The rotor core of a ten-pole servo motor is built from 128 equal sheets, 44.8 mm long in all, in two packs of 64. Please design the sheet; we use 7.68 million a year.

It sits on a knurled shaft seat, 22 mm over the knurl, where it must not slip at 8.36 N m peak torque or shift at 6000 rpm. The shaft has one slot along the seat, 2.5 wide, with its floor 9.8 from the axis.

Outside, each pack carries ten bonded arc magnets with an inner radius of 19.5 and gaps of 0.86 between them. The rear pack's magnets must stand 3 degrees round from the front pack's, to cancel cogging. Both packs use the same slot, and I don't want a second sheet or a fixture to set that angle.

One sheet can give both angles if it is not symmetrical about its key. I set the magnet pattern 1.5 degrees off the key; a pack that is turned over then stands 1.5 degrees off the other way, which makes 3.

The sheet is M270-35A, 0.35 thick, with bore and outline cut in one stroke of a compound die so that they run true. The bore is 21.94, a press fit on the seat. A tooth 2.46 wide reaches into the slot to 10 mm from the axis. If it had to carry the whole peak torque, 8.36/0.0106 = 790 N over about 0.73 x 44.8 mm would make 24 MPa.

The outside is 19.47 in radius, which leaves 0.03 for glue. Ten ribs, 0.8 wide and 0.63 high, stand in the gaps and place the magnets while the glue cures.

CAD program (CadQuery, mm):

```python
"""Rotor lamination. The poles lie half the skew off the key, so that a pack that is turned over gives the other row."""

import math
import cadquery as cq

PRESS_TIGHT = 0.06  # on the diameter, over the knurl of the shaft's seat
SLOTS = 12
SHEET = 0.35
POLES, ROTOR_D, ROTOR_SEAT_D = 10, 46, 22
SKEW = 180 / math.lcm(SLOTS, POLES)
SLEEVE_T = 0.2
MAGNET_T = 3.2
GLUE = 0.03
SLEEVE_BOND = 0.1  # a side, over magnets that are ground to +-0.05
ROTOR_CORE_R = ROTOR_D / 2 - SLEEVE_T - SLEEVE_BOND - MAGNET_T
CORE_KEY_W, CORE_KEY_DEPTH, CORE_KEY_PLAY = 2.5, 1.2, 0.04  # a tooth of each pack runs in a slot of the shaft
ROTOR_RIB_W = 0.8
ROTOR_RIB_H = 0.6
CORE_KEY_X = ROTOR_SEAT_D / 2 - CORE_KEY_DEPTH

ribs = (
    cq.Workplane("XY")
    .polarArray(ROTOR_CORE_R, 180 / POLES + SKEW / 2, 360, POLES)
    .rect(2 * ROTOR_RIB_H, ROTOR_RIB_W)
    .extrude(SHEET)
)

key = (
    cq.Workplane("XY", origin=(CORE_KEY_X + 0.2, 0, 0))
    .box(2 * CORE_KEY_DEPTH, CORE_KEY_W - CORE_KEY_PLAY, SHEET, centered=(False, True, False))
    .edges("|Z")
    .fillet(0.2)
)

lamination = (
    cq.Workplane("XY")
    .circle(ROTOR_CORE_R - GLUE)
    .circle((ROTOR_SEAT_D - PRESS_TIGHT) / 2)
    .extrude(SHEET)
    .union(ribs)
    .union(key)
)

result = lamination
```
